Inside the hull, each track's motor and gearbox hang on the side wall by screws put in from outside. Until those are in, something must carry the 9.4 kg unit at the right height. Please design that support; it stays in the hull.

Heights are from the belly's inner face, lengths forward from the output axis. The gearbox is a 100 mm block, from 50 mm behind the axis to 50 mm ahead, with its underside at 43 mm. The motor is a cylinder of 84 mm, from 58 to 200 mm ahead, with its lowest line at 51 mm. Its axis runs lengthwise, 48 mm from the side wall. The unit is lowered in, then pushed 26 mm rearward and 32 mm sideways to the wall, so nothing may block those slides. The screws have 0.3 mm of play all round in the wall, so a plug through the wall's bore into the gearbox's centres the unit while they are tightened. In use the screws carry it, and the support should stand just free. 120 a year.

The unit has to rest at two heights and slide sideways, so the cradle is a U of folded sheet with two straight, level upper edges. One lies under the gearbox, 28 mm ahead of the output axis, the other under the motor at 165 mm. A cradle shaped to the motor's round would block the slide.

Both edges lie 1 mm below their undersides. A gap of 0.3 mm would be too little: a folded wall of this height varies by about as much, and powder and the welded hull add to it, so an edge could hold the unit too high for its screws. The unit thus waits 1 mm below its final height, and the centring plug lifts the gearbox off its edge before the screws go in. For that the plug's nose is a ring, clear of the gearbox's output, and tapers by 1.5 mm all round over its first 2.5 mm. The gearbox's bore is 4.5 mm deep, so 2 mm are left to centre it.

The plug does not lift the motor: the unit can turn about it, and its weight lies ahead of it. The screws sit on a 91 mm circle, so their play lets the motor sink by 0.3 × 165 / 45.5 = 1.1 mm at its edge, and it could be screwed up still resting there. It must be held level by hand, and against the plug's push, from inside the open hull, until the screws are tight.

Each side is 90 mm wide, so the unit is carried from where it is lowered up to the wall. The load is only 9.4 kg, and 3.04 mm mild steel is ample for upright walls about 50 and 42 mm high.

The base lies flat on the belly and is welded to it. A window of 60 × 90 mm saves 0.13 kg. Two bends and a laser-cut blank make the part, and it is powder-coated with the hull.

CAD program (CadQuery, mm):

```python
"""Motor cradle. x: across, from its middle, which stands 60.6 mm from the side wall's inner face.
y: rearward, with the output axis at 400. z: up, with the belly's inner face at 99.04."""

import cadquery as cq

BELLY_T = 3.04
HULL_BEND = 3.5
CRADLE_GAP = 1  # from the edges up to the undersides of motor and gearbox
HULL_FLOOR = 96
FLOOR_Z = HULL_FLOOR + BELLY_T
SPROCKET = (400, 192)
CRADLE_W = 90
CRADLE_YS = (235, 372)
REDUCER = (100, 96)
MOTOR_D = 84


def cradle_sheet():
    (front, rear), floor = CRADLE_YS, FLOOR_Z + BELLY_T
    front_top = SPROCKET[1] - MOTOR_D / 2 - CRADLE_GAP
    rear_top = SPROCKET[1] - REDUCER[0] / 2 - CRADLE_GAP
    inner, outer = HULL_BEND, HULL_BEND + BELLY_T
    return (
        cq.Workplane("YZ")
        .moveTo(front, front_top)
        .lineTo(front, floor + inner)
        .tangentArcPoint((inner, -inner), relative=True)
        .lineTo(rear - inner, floor)
        .tangentArcPoint((inner, inner), relative=True)
        .lineTo(rear, rear_top)
        .lineTo(rear + BELLY_T, rear_top)
        .lineTo(rear + BELLY_T, floor + inner)
        .tangentArcPoint((-outer, -outer), relative=True)
        .lineTo(front + inner, FLOOR_Z)
        .tangentArcPoint((-outer, outer), relative=True)
        .lineTo(front - BELLY_T, front_top)
        .close()
        .extrude(CRADLE_W / 2, both=True)
    )


window = (
    cq.Workplane("XY", origin=(0, sum(CRADLE_YS) / 2, FLOOR_Z))
    .rect(CRADLE_W - 30, 90)
    .extrude(BELLY_T)
    .edges("|Z")
    .fillet(10)
)

cradle = cradle_sheet().cut(window)

result = cradle
```
